Design the focus knob for a pair of binoculars: one finger rolls it from the front, often with gloves on.

Heights are from the top end of the spindle. The spindle is 3.7 mm across over its last 6.5 mm, where a rolled knurl stands 3.85 mm across its crests, and has an M2 thread inside for a 5 mm screw with a 4 mm head. A coil spring, 7.5 mm outside and 5.9 inside, pushes up on the knob with 18 N at -5.0. Beneath it a hexagon nut, 11.6 mm across its corners, reaches up to -12.6, and the knob may come down round it.

The body's hollow round the knob has a radius of 10.9 mm at its floor, at -14.5, growing to 11.4 at -1.5, and is open to the front. A domed badge, 11.6 mm across and 1.1 mm thick at its edge, will hide the screw.

Normal torque is about 0.02 N m; abuse at the stops is 0.3. We make 100,000 a year.

Gloves ask for a tall knob with coarse grip. It is 19.4 mm high and 21.2 mm across its 28 ribs, which leaves more than 0.5 mm to the hollow. The ribs run along the mould's pull, so the ABS part needs no side cores.

Solid, it would sink and warp. I core it from below to walls of about 2 mm, and the cavity also clears the hexagon nut. A hub 7.6 mm across stays in the middle.

The hub's bore is 3.65 mm, so the knurl's crests cut 0.1 mm into it all round and carry the torque. The screw only holds the knob down, through a 1.3 mm web that rests on the spindle's end. A short collar under the hub centres the spring.

On top, a pocket 12 mm wide and 1.4 mm deep takes the badge, with the screw head sunk beneath it.

The part in CadQuery (millimetres):

```python
"""Knob. Up is +z, and the spindle's top end, the brief's datum, lies at z = 62.5."""

from math import radians, tan
import cadquery as cq

DRAFT = 0.6
PLAY = 0.1
PIN_TOP_Z = 51.5
WASHER_M4 = 0.8
SPINDLE_TOP_Z = 62.5
KNURL_D = 3.7
KNURL_Z = 56
KNOB_Z, KNOB_SHOULDER_Z, KNOB_TOP_Z, KNOB_R, RIB_R, CROWN_R, RIBS = 48.6, 63, 68, 9.8, 10.6, 8.5, 28
BADGE_D = 11.6
BADGE_Z = 66.6
SPRING_WIRE = 0.8
SPRING_D = 7.5
SPRING_FITTED = 5.2
SPRING_Z = PIN_TOP_Z + WASHER_M4
HUB_Z, SCREW_WEB = SPRING_Z + SPRING_FITTED, 1.3


def lean(height, angle=DRAFT):
    return height * tan(radians(angle))


def turned(*profile):
    """A round body from its (radius, z) outline."""
    return cq.Workplane("XZ").polyline(profile).close().revolve(360, (0, 0, 0), (0, 1, 0))


def cylinder(d, z0, z1):
    return cq.Workplane("XY", origin=(0, 0, z0)).circle(d / 2).extrude(z1 - z0)


slim = lean(KNOB_SHOULDER_Z - KNOB_Z, 1)
rib_sections = [
    cq.Workplane("XY", origin=(r - 1.25, 0, z)).slot2D(2.5, width).val()
    for z, r, width in (
        (KNOB_Z, RIB_R - slim - 0.4, 0.9),
        (KNOB_Z + 0.8, RIB_R - slim, 1.1),
        (KNOB_SHOULDER_Z, RIB_R, 1.4),
        (KNOB_SHOULDER_Z + 1.2, RIB_R - 0.6, 1.3),
        (KNOB_SHOULDER_Z + 2.5, CROWN_R + 0.3, 1.1),
    )
]
rib = cq.Solid.makeLoft(rib_sections, True)
ribs = cq.Workplane("XY").polarArray(0, 0, 360, RIBS).eachpoint(lambda loc: rib.moved(loc))

knob = (
    turned(
        (0, KNOB_Z),
        (KNOB_R - slim, KNOB_Z),
        (KNOB_R, KNOB_SHOULDER_Z),
        (CROWN_R + 0.2, KNOB_SHOULDER_Z + 2.2),
        (CROWN_R - 0.2, KNOB_TOP_Z),
        (0, KNOB_TOP_Z),
    )
    .faces(">Z")
    .edges()
    .fillet(1.8)
    .union(ribs)
    .cut(cylinder(BADGE_D + 0.4, BADGE_Z, KNOB_TOP_Z))
)

# Cored from below, round a hub that takes the spindle's knurl and the screw
spring_r = (SPRING_D - 2 * SPRING_WIRE - PLAY) / 2
knob = knob.cut(
    turned(
        (0, KNOB_Z),
        (7.9, KNOB_Z),
        (7.7, KNOB_SHOULDER_Z - 0.5),
        (6.7, BADGE_Z - 1.8),
        (3.9, BADGE_Z - 1.8),
        (3.8, HUB_Z),
        (spring_r, HUB_Z),
        (spring_r - lean(0.8, 3), HUB_Z - 0.8),  # centres the spring
        (0, HUB_Z - 0.8),
    )
)

screw_seat_z = SPINDLE_TOP_Z + SCREW_WEB
knob = (
    knob.cut(cylinder(2.2, HUB_Z, BADGE_Z))
    .cut(
        turned(
            (0, screw_seat_z),
            (4.6 / 2 - lean(BADGE_Z - screw_seat_z), screw_seat_z),
            (4.6 / 2, BADGE_Z),
            (0, BADGE_Z),
        )
    )
    .cut(cylinder(KNURL_D - 0.05, KNURL_Z, SPINDLE_TOP_Z))  # the knurl's crests, 3.85 across, bite 0.1 on each side
)

result = knob
```
